Holds an incubator door shut by gripping a fixed barbed nose, and lets go at a plain pull. Measure z from the cabinet's face towards the user, x from the nose's middle towards its barb.
- Nose, 24 mm long: flank at x = 2 up to z = 17.6, then a 45° barb out to x = 6.5 at z = 22.1, then a gentle slope to x = 3 at z = 33.
- It is fixed to the inside of the door's inner sheet, at z = 11.2, by two M4 screws at x = -18, 35 mm apart.
- Room in the door: up to z = 64, and from x = -43 to 19.
- Each of the two catches may take 30 N at most to pull open, and should press on the barb when shut.
- Opened many times a day for years; no upkeep.
- 1,200 a year.

The 45° barb and friction of 0.15 turn a sideways push into 1.35 times as much pull, so 30 N allows 22 N of push.

I bend a U from 301 spring strip, 0.61 mm thick and 46 mm wide, which takes both screws. Its free leg ends in a V that sits behind the barb. The U stands up to z = 50.6, because long legs keep it soft: EI over the summed bending is 165,000/40,000, or 4.1 N/mm. With parallel legs the rounded V would climb 3.2 mm over the barb, which takes 13 N and leaves 9 N to be formed in as preload. At 22 N the bridge of the U sees 22 × 32/2.85 = 250 MPa, low for spring strip. So the free leg leans in, and closes the U by 9/4.1 = 2.2 mm at the V, whose free tip stands at x = 1.1 instead of 3.3. With parallel legs the V would reach only 0.4 mm into the barb, and press with 0.4 × 4.1 = 1.6 N when shut; now it reaches in 2.6 mm and presses with 2.6 × 4.1 = 11 N. The V's tail ends at x = 4.6, still 1.6 mm beyond the nose's end, so that it rides up on the nose as the door shuts. The preload needs a trial batch.

The blank is laser-cut and formed on a multi-slide. All bends have a 2.5 mm inside radius, four thicknesses, so that the hard strip doesn't crack.

The part in FreeCAD (millimetres):

```python
"""Catch spring."""

from math import tan
import FreeCAD as App
import Part
from FreeCAD import Vector

SHEET = 1.21
CLEAR = 4.5
DOOR_GAP = 10
BARB_Z = 17.6
CATCH_X = -18
CATCH_PITCH = 35
CATCH_T = 0.61
PRELOAD = 2.2  # the free U is formed closed by so much at its V


def folded(points, t, r):
    """The section of a sheet that lies to the left of a line of points; r is the inside radius of its bends."""
    left = Vector(0, -1, 0).cross
    ways = [(b - a).normalize() for a, b in zip(points, points[1:])]
    skins = []
    for skin in (0, t):
        edges = []
        start = points[0] + left(ways[0]) * skin
        for corner, a, b in zip(points[1:], ways, ways[1:]):
            turns_left = left(a).dot(b) > 0
            radius = r + t if turns_left else r
            setback = radius * tan(a.getAngle(b) / 2)
            centre = corner - a * setback + left(a) * (radius if turns_left else -radius)
            leg_end = corner - a * setback + left(a) * skin
            middle = centre + (corner - centre).normalize() * (leg_end - centre).Length
            edges.append(Part.LineSegment(start, leg_end).toShape())
            start = corner + b * setback + left(b) * skin
            edges.append(Part.Arc(leg_end, middle, start).toShape())
        edges.append(Part.LineSegment(start, points[-1] + left(ways[-1]) * skin).toShape())
        skins.append(edges)
    first, last = [Part.LineSegment(points[end], points[end] + left(ways[end]) * t).toShape() for end in (0, -1)]
    return Part.Face(Part.Wire(skins[0] + [last] + skins[1][::-1] + [first]))


def channel(points, length, t, r):
    """A folded sheet along y; points are (x, z)."""
    section = folded([Vector(x, -length / 2, z) for x, z in points], t, r)
    return section.extrude(Vector(0, length, 0))


def holes(part, places, d):
    """The part with holes along z, right through."""
    return part.cut([Part.makeCylinder(d / 2, 200, Vector(x, y, -100)) for x, y in places])


z = DOOR_GAP + SHEET
spring = channel([(CATCH_X - 7, z), (-9, z), (-9, 50), (8.6, 50), (8.6 - PRELOAD, BARB_Z + 7), (2 - PRELOAD, BARB_Z + 0.4), (6.8 - PRELOAD, BARB_Z - 4.4)], 46, CATCH_T, 2.5)
spring = holes(spring, [(CATCH_X, -CATCH_PITCH / 2), (CATCH_X, CATCH_PITCH / 2)], CLEAR)

result = spring
Part.show(result)
```
